Along the back of a robot's 1112 mm crosswise beam, two drag chains need a bed and some air units a shelf; 400 a year are needed. With u outward from the beam's face, y from its near end and heights from its underside, the chains (65 and 50 mm wide) lie 26 mm up, centred on u = 38, and are fixed by M5 at u 16.5 and 59.5, y 378, and at u 24 and 52, y 815. A 0.85 kg valve block takes M4 at (61,490) and (13,630), two small ejectors at (58,656), (16,684), (58,708) and (16,736); the beam has M5 threads 46 mm up at y 70, 390, 750 and 1080, and a cover stands at u = 89.

The wider chain sets the section. A 74 mm trough in 2 mm sheet has 70 mm inside, which leaves the 65 mm chain 5 mm to run in, less the height of any screw head that it passes. The outer lip is 16 mm high: enough to keep a chain from walking off, low enough to lay cables over. The inner lip is 32 mm high and lies against the beam, where four M5 screws hold it. They must be button heads (ISO 7380, 2.75 mm high): the wide chain runs past the one at y 70 with only 0.75 mm between them, and rubs on it if it wanders further. A 5 mm cap head would stand 1.5 mm into the chain.

It is 1072 mm long and ends flush with the beam's far end. Both chains and all air units share it, so there is one piece to align.

DC01 sheet is cut by laser and bent twice, with both bends full length and parallel. Chain ends and air units are screwed down from above, and the underside is hard to reach, so they get M5 and M4 clinch nuts. Powder coat follows.

The part in OpenSCAD (millimetres):

```openscad
// Chain trough, in the robot's coordinates: the beam's back face is x = -259, with u toward -x; its near end is y = -100 and its underside z = 350.

$fn = 96;
eps = 0.1;

CLEAR_5 = 5.5;
CLINCH_HOLE_4 = 5.4;
CLINCH_HOLE_5 = 6.4;
CROSS_X = -259;
TROUGH_Y = [-60, 1012];
TROUGH_X = -333;
TROUGH_Z = 374;
TROUGH_T = 2;
TROUGH_R = 2;  // inside the bends
WALL_TOP = 406;
LIP_TOP = TROUGH_Z + 16;
TROUGH_SCREWS = [for (y = [-30, 290, 650, 980]) [y, 396]];

// x, y, length, width
VALVE_ISLAND = [-296, 460, 62, 130];
VACUUM_EJECTOR = [-296, 570, 56, 18];
EJECTOR_STEP = 52;
AIR_UNITS = [VALVE_ISLAND, VACUUM_EJECTOR, VACUUM_EJECTOR + [0, EJECTOR_STEP, 0, 0]];

RUNNER_ARM_Y = 226;
// pitch, width
CHAIN_WIDE = [35, 65];
CHAIN_NARROW = [32, 50];
CHAIN_TONGUE = 24;
CROSS_CHAIN_X = -297;
RUNNER_CHAIN_Y = RUNNER_ARM_Y + 5;
PRODUCT_CHAIN_Y = 759;

function arc(centre, r, from, to, steps = 24) =
    [for (i = [0:steps]) let (a = from + (to - from) * i / steps) centre + r * [cos(a), sin(a)]];

// The two screws of a chain's end link: along the chain from its pin, and across.
function chain_screws(size, y, way) =
    [for (side = [-1, 1])
        [CROSS_CHAIN_X + side * (size[1] / 2 - 11), y - way * (size[0] + CHAIN_TONGUE / 2)]];

function unit_screws(unit) =
    [for (side = [-1, 1])
        [unit[0] + side * (unit[2] / 2 - 7), unit[1] + side * (unit[3] / 2 + 5)]];

// The bent section, in x and z.
module section() {
    outer = TROUGH_R + TROUGH_T;
    back = [CROSS_X - outer, TROUGH_Z + outer];
    front = [TROUGH_X + outer, TROUGH_Z + outer];
    polygon(concat(
        [[CROSS_X, WALL_TOP]],
        arc(back, outer, 0, -90),
        arc(front, outer, -90, -180),
        [[TROUGH_X, LIP_TOP], [TROUGH_X + TROUGH_T, LIP_TOP]],
        arc(front, TROUGH_R, 180, 270),
        arc(back, TROUGH_R, 270, 360),
        [[CROSS_X - TROUGH_T, WALL_TOP]]
    ));
}

module floor_holes(points, d) {
    for (p = points)
        translate([p[0], p[1], TROUGH_Z - eps])
            cylinder(d = d, h = TROUGH_T + 2 * eps);
}

module wall_holes(points, d) {
    for (p = points)
        translate([CROSS_X - TROUGH_T - eps, p[0], p[1]])
            rotate([0, 90, 0])
                cylinder(d = d, h = TROUGH_T + 2 * eps);
}

module trough() {
    difference() {
        translate([0, TROUGH_Y[1], 0])
            rotate([90, 0, 0])
                linear_extrude(height = TROUGH_Y[1] - TROUGH_Y[0])
                    section();
        wall_holes(TROUGH_SCREWS, CLEAR_5);
        floor_holes(chain_screws(CHAIN_WIDE, RUNNER_CHAIN_Y, -1), CLINCH_HOLE_5);
        floor_holes(chain_screws(CHAIN_NARROW, PRODUCT_CHAIN_Y, 1), CLINCH_HOLE_5);
        for (unit = AIR_UNITS)
            floor_holes(unit_screws(unit), CLINCH_HOLE_4);
    }
}

trough();
```
